Pairs of robot rods are held on their ball joints by springs. At each rod end this part carries the spring link's two bushes.

Datum: middle of the part, on the rod's axis.

- Rod end: aluminium, 19 mm round, with a 6 H7 hole straight across. A 3 mm vent along the rod's axis opens into that hole and has to be shut for good.
- Bushes: plastic, 4 mm bore, 5 mm long, 9 mm outside, middles 16.5 mm to each side. They turn freely through ±48° and can be replaced.
- Pull: 80 N shared by both bushes, 160 N while a fitter lifts the rod off.
- It must neither turn nor creep in the rod end.
- Splashes and wiping.
- 1,800 a year.

The part is round throughout, so it is turned from 303 stainless, which stands splashes and machines freely. It is 42 mm long.

Only the middle 8 mm is ground to 6.02 mm and tight in the hole. That is enough to cover the 3 mm vent and stop the pin turning. A tight fit over all 19 mm would take more than twice the force to press in, and that force goes through a narrow shoulder. The rest of the shank is 5.96 mm and slides.

At 13.9 mm from the middle the shank steps down to 3.92 mm journals. The shoulder is where the press sleeve pushes, and it also locates the bush. An E-clip in a 3.2 mm groove holds the other side, with 0.2 mm of end play.

With 80 N on each bush, the bending stress at the edge of the tight land is 80 × 12.5 / 20.8 = 48 MPa.

CAD program (build123d, mm):

```python
"""Cross pin."""

from build123d import *

LEAD_IN = 0.5
PIN_D = 6
PIN_L = 42
PIN_SHOULDER = 13.9
PIN_LAND, PIN_PRESS, PIN_PLAY, PIN_BEVEL = 8, 0.02, 0.04, 0.2  # only a land over the vent is tight; a sleeve on the shoulder presses it in with 1.9 kN at most
BUSH_BORE = 4
BUSH_PLAY = 0.08
CLIP_GROOVE, CLIP_X = (3.2, 0.65), 19.1  # DIN 6799 3.2
PIN_END_D = BUSH_BORE - BUSH_PLAY


def lathe_section(*points):
    """Half section in (radius, z), to be revolved about Z."""
    with BuildSketch(Plane.XZ) as section:
        Polygon(*points, align=None)
    return section.sketch


land, r, end, half = (PIN_D + PIN_PRESS) / 2, (PIN_D - PIN_PLAY) / 2, PIN_END_D / 2, PIN_L / 2
root, outer = CLIP_GROOVE[0] / 2, CLIP_X + CLIP_GROOVE[1]
side = [(land, PIN_LAND / 2), (r, PIN_LAND / 2 + PIN_BEVEL), (r, PIN_SHOULDER - PIN_BEVEL), (r - PIN_BEVEL, PIN_SHOULDER), (end, PIN_SHOULDER),
        (end, CLIP_X), (root, CLIP_X), (root, outer), (end, outer), (end, half - LEAD_IN), (end - LEAD_IN, half), (0, half)]
with BuildPart() as pin:
    revolve(lathe_section(*side, *[(x, -z) for x, z in side[::-1]]), Axis.Z)

result = pin.part
```
